Across the rear of a wheeled robot's frame, this removable beam closes the battery bay and takes the tow eye. Two battery boxes slide in from behind and must be held back and down by it. Measure from the robot's centre line and from the boxes' rear walls. The frame's side rails have inner faces 314 mm apart and end 25 mm behind those walls. Each box has two round pegs on its rear wall, 8.5 mm in diameter and 5 mm long. The four pegs stand at ±37 and ±127 mm, at the rails' mid-height. The rails are 50 mm high. Dragging the robot with locked wheels pulls the middle of the beam with 0.9 kN; its supports, the bolts in the rails' ends, are 339 mm apart. It meets kerbs and mud. The yearly number is 25.

A beam that must also swallow four pegs is best hollow, so this is S355 box tube, 25 × 50 × 2 mm, sawn and drilled. At 25 mm deep it fills the space between the boxes and the rail ends, and its 50 mm height matches the rails.

It is cut to 306 mm, which leaves 4 mm at each end for a plug and for easy fitting between the rails. Four 9.5 mm holes go through the front wall only, at ±37 and ±127 mm. They give the pegs 0.5 mm all round, enough to find them while pushing the beam home, and they hold the boxes down.

A tow pull of 0.9 kN at mid-span bends it with 0.9 × 339/4 = 76 N·m. The section modulus in that direction is about 2,290 mm³, so the stress is 33 MPa. The steel also lets brackets and the tow eye be welded on.

Without a drain, water that enters by the peg holes would stand up to 18 mm deep between the plugged ends and rust the tube from inside. Two 5 mm holes in the underside, at ±100 mm, let it out. They lie 6 mm ahead of the rear face, because the robot's belly plate covers the underside from 10 mm on.

The part in FreeCAD (millimetres):

```python
"""Bumper. The origin is the middle of the tube, on the robot's centre line: x runs forward, y up and z to the robot's right.
The boxes' rear walls lie at x = 12.5."""

import FreeCAD as App
import Part
from FreeCAD import Vector

X = Vector(1, 0, 0)
Y = Vector(0, 1, 0)
SIDES = (-1, 1)
TUBE_W, TUBE_H, WALL = 25, 50, 2
FRAME_X = 182
INNER_X = FRAME_X - TUBE_W
BUMPER_X = INNER_X - 4
BOX_X = 82
PEG_X = 45
PEG_HOLE = 9.5


def hole(d, depth, at, way):
    return Part.makeCylinder(d / 2, depth, Vector(*at), way)


def rounded(w, h, r, length):
    box = Part.makeBox(w, h, length, Vector(-w / 2, -h / 2, -length / 2))
    corners = [e for e in box.Edges if abs(e.CenterOfMass.z) < 0.001]
    return box.makeFillet(r, corners)


def box_section(w, h, length, wall=WALL):
    return rounded(w, h, wall + 1, length).cut(rounded(w - 2 * wall, h - 2 * wall, 1, length))


def peg_holes(face):
    """For the pegs of both battery boxes."""
    return [
        hole(PEG_HOLE, WALL, (face * TUBE_W / 2, 0, s * BOX_X + t * PEG_X), X * -face)
        for s in SIDES
        for t in SIDES
    ]


# four bolts from behind free it, and with it the battery boxes
tube = box_section(TUBE_W, TUBE_H, 2 * BUMPER_X)
holes = peg_holes(1)
for s in SIDES:  # drains, behind the belly plate's edge
    holes.append(hole(5, WALL, (6 - TUBE_W / 2, -TUBE_H / 2, s * 100), Y))

result = tube.cut(holes)
Part.show(result)
```
